- Turning disc on which a machine's foot stands while the skate below steers.
- Datum: the load plate's top face and the turning axis. The load face is 16 mm above it.
- Below: needle bearings of 140 × 180 mm, top at 5.5 mm, and 60 × 85 mm, top at 3.5 mm; a bronze ring of 210 × 248 mm, top at 1.5 mm, which should bear only when the disc tips.
- A 40 mm pivot pin with a 28 mm spigot is welded underneath, on the axis.
- Two upright bars, 160 × 8 mm, are welded on top, their outer faces 98 mm from the axis.
- Load: 98 kN on a foot 80 to 160 mm across, and up to 31 kN sideways.
- The foot must not creep; floor grit gets in.
- 300 a year.

Of the 16 mm up to the load face, 1 mm goes to the running gap. The disc is therefore 15 mm thick, in S355, laser-cut to 256 mm so that it covers the bronze ring.

The underside has three ring seats, 4.5, 2.5 and 0.7 mm deep. The first two rest on their bearings; the last leaves 0.2 mm over the bronze. All are cut in one set-up after the pin and the bars are welded, as the welds would pull them out of plane. A recess 1 mm deep centres the pin. There is no bore, which would weaken the disc right under a small foot.

Eight round grooves, 1 mm deep and 13.5 mm apart, grip a soft pad, but not a bare steel foot: at a friction of 0.2 that holds only 0.2 × 98 = 20 kN, 11 kN short of the 31 kN sideways, and with only two bars it can slide out between their ends. Two more bars of the same size are therefore asked of the bars' designer, across the open sides, their outer faces also 98 mm from the axis, with steel wedges to hold the foot between all four. The bars leave a square of 2 × (98 − 8) = 180 mm, so even the widest foot has 10 mm a side for the wedges. These are to be at least 80 mm long and at most 16 mm high: they then press 8 mm up, and the full 31 kN bends a bar with 31 000 × 8 / (80 × 8² / 6) = 291 MPa, of the 355 that S355 bears. Over the deepest seat 15 − 4.5 − 1 = 9.5 mm remain.

The disc has no screw holes to hold it on the mill: the bars would cover them, and if welded on after the seats are cut, would pull these out of plane. It is held by its rim instead, with its load face on blocks higher than the 32 mm bars. Bending under the smallest foot is to be tested.

CAD program (CadQuery, mm):

```python
"""Turntable. z = 0 is its underside, 1 mm above the load plate's top face; WALL_TOP, PLATE_TOP, TABLE_TOP and TABLE_Z are heights above the floor."""

import cadquery as cq

WALL_TOP = 130
PLATE_T = 14
PLATE_TOP = WALL_TOP + PLATE_T
TABLE_D = 256
TABLE_T = 15
TABLE_TOP = 160
TABLE_Z = TABLE_TOP - TABLE_T
TABLE_EDGE = 1
GROOVE_FIRST, GROOVE_PITCH, GROOVES = 25, 13.5, 8
GROOVE_D, GROOVE_DEPTH = 3, 1
THRUST_D = (140, 180)  # needle thrust bearing AXK 140180 between two AS washers
THRUST_H = 7
CENTRE_D, CENTRE_H = (60, 85), 5  # AXK 6085 with AS washers carries the middle of the disc under a small foot
PLATE_SINK = 1.5  # depth of the seats in the load plate
TABLE_SINK, CENTRE_SINK = (PLATE_TOP - PLATE_SINK + high - TABLE_Z for high in (THRUST_H, CENTRE_H))  # and in the turntable
THRUST_PLAY = 0.25
RIM_D, RIM_T = (210, 248), 3  # a bronze ring under the rim takes loads that stand off centre, and keeps grit from the needles
RIM_GAP = 0.2
RIM_SINK = PLATE_TOP - PLATE_SINK + RIM_T + RIM_GAP - TABLE_Z  # depth of its channel in the turntable
PIVOT_D = 40
PIVOT_BEVEL = 6  # weld groove at 45 degrees, all round under the disc
PIVOT_SPIGOT = PIVOT_D - 2 * PIVOT_BEVEL
PIVOT_SPIGOT_L = 1


def ring_seat(diameters):
    """Plan of the channel for a flat ring."""
    return (
        cq.Workplane("XY")
        .circle(diameters[1] / 2 + THRUST_PLAY)
        .circle(diameters[0] / 2 - THRUST_PLAY)
    )


table = cq.Workplane("XY").circle(TABLE_D / 2).extrude(TABLE_T).edges(">Z").chamfer(TABLE_EDGE)

grooves = (  # grooves that grip a soft pad under the load
    cq.Workplane("XZ")
    .pushPoints([(GROOVE_FIRST + k * GROOVE_PITCH, TABLE_T - GROOVE_DEPTH + GROOVE_D / 2) for k in range(GROOVES)])
    .circle(GROOVE_D / 2)
    .revolve(360, (0, 0, 0), (0, 1, 0))
)
table = table.cut(grooves)

for ring, depth in ((CENTRE_D, CENTRE_SINK), (THRUST_D, TABLE_SINK), (RIM_D, RIM_SINK)):  # seats of the thrust bearings and the rim ring
    table = table.cut(ring_seat(ring).extrude(depth))

table = table.cut(cq.Workplane("XY").circle(PIVOT_SPIGOT / 2).extrude(PIVOT_SPIGOT_L))  # it centres the pin for welding

result = table
```
